The core of a ten-pole motor rotor is stacked from thin sheets, 26 mm long in all. This is the sheet.

- Shaft: 14.04 mm, knurled; the stack is pressed on.
- Ten magnets, 36 degrees apart, each 10.4 mm wide at the foot and 2.85 thick, with sides that lean inwards by 15 degrees towards the outside. Their outer faces lie at radius 21.5 mm.
- They are bedded on 0.15 mm of epoxy.
- The stator's bore is 44 mm. A magnet whose bond fails must not touch it.
- Each magnet weighs 5.3 g; at 3,600 rpm it pulls outwards with about 15 N.
- The sheet carries the flux between neighbouring magnets, and should be light.
- 1,040,000 a year, 52 for each rotor.

Over a million a year, all alike, means a stamping die and 0.5 mm electrical steel.

The magnets' leaning sides are there to be held. Between each pair a rib rises 1.3 mm above the 37 mm core and leans over them as a dovetail. With 0.05 mm of play at each side, a loose magnet can rise 0.05 / tan 15° = 0.19 mm, while the air gap is 0.5 mm. The 15 N is shared by 52 sheets, so the ribs are hardly loaded.

The seat's floor is an arc of 18.5 mm radius, parallel to the magnet's inner face, so the epoxy has an even 0.15 mm. Five 6 mm holes on a 12.5 mm radius save weight and leave 3 mm of steel under the magnets for the flux. The 14 mm bore is 0.04 mm tight on the shaft.

The model, in CadQuery:

```python
"""Rotor lamination. Its ribs lean over the magnets' sides, and would hold one that came unstuck within 0.2."""

import math
import cadquery as cq

LEAD_IN = 0.5
STATOR_BORE = 44
SHEET_T = 0.5
POLES = 10
AIR_GAP = 0.5
MAGNET_T, MAGNET_W, MAGNET_LEAN = 2.85, 10.4, 15  # widest at its foot
MAGNET_BED, DOVETAIL_PLAY = 0.15, 0.05  # toughened epoxy under a magnet, and beside it
CORE_BORE = 14
CORE_RIB_H = 1.3
CORE_HOLES, CORE_HOLE_D, CORE_HOLE_R = 5, 6, 12.5


def tan(degrees):
    return math.tan(math.radians(degrees))


ROTOR_D = STATOR_BORE - 2 * AIR_GAP
CORE_D = ROTOR_D - 2 * (MAGNET_T + MAGNET_BED)


def dovetail(play=0):
    """The wedge between a magnet's two leaning sides, along x."""
    foot, width = math.sqrt((CORE_D / 2 + MAGNET_BED) ** 2 - (MAGNET_W / 2) ** 2), MAGNET_W + 2 * play
    inner_x = foot - LEAD_IN
    outer_x = inner_x + 2 * MAGNET_T
    inner_y = width / 2 + LEAD_IN * tan(MAGNET_LEAN)
    outer_y = inner_y - 2 * MAGNET_T * tan(MAGNET_LEAN)
    return (
        cq.Workplane("XY")
        .polyline([(inner_x, -inner_y), (outer_x, -outer_y), (outer_x, outer_y), (inner_x, inner_y)])
        .close()
        .extrude(SHEET_T)
    )


seat = dovetail(DOVETAIL_PLAY)
lamination = cq.Workplane("XY").circle(CORE_D / 2 + CORE_RIB_H).extrude(SHEET_T)
for i in range(POLES):
    lamination = lamination.cut(seat.rotate((0, 0, 0), (0, 0, 1), i * 360 / POLES))

lamination = (
    lamination.union(cq.Workplane("XY").circle(CORE_D / 2).extrude(SHEET_T))
    .edges("|Z")
    .filter(lambda e: abs(e.Center().y) > 0.01)
    .fillet(SHEET_T / 2)
    .faces(">Z")
    .workplane(origin=(0, 0, 0))
    .polarArray(CORE_HOLE_R, 0, 360, CORE_HOLES)
    .hole(CORE_HOLE_D)
    .faces(">Z")
    .workplane(origin=(0, 0, 0))
    .hole(CORE_BORE)
)

result = lamination
```
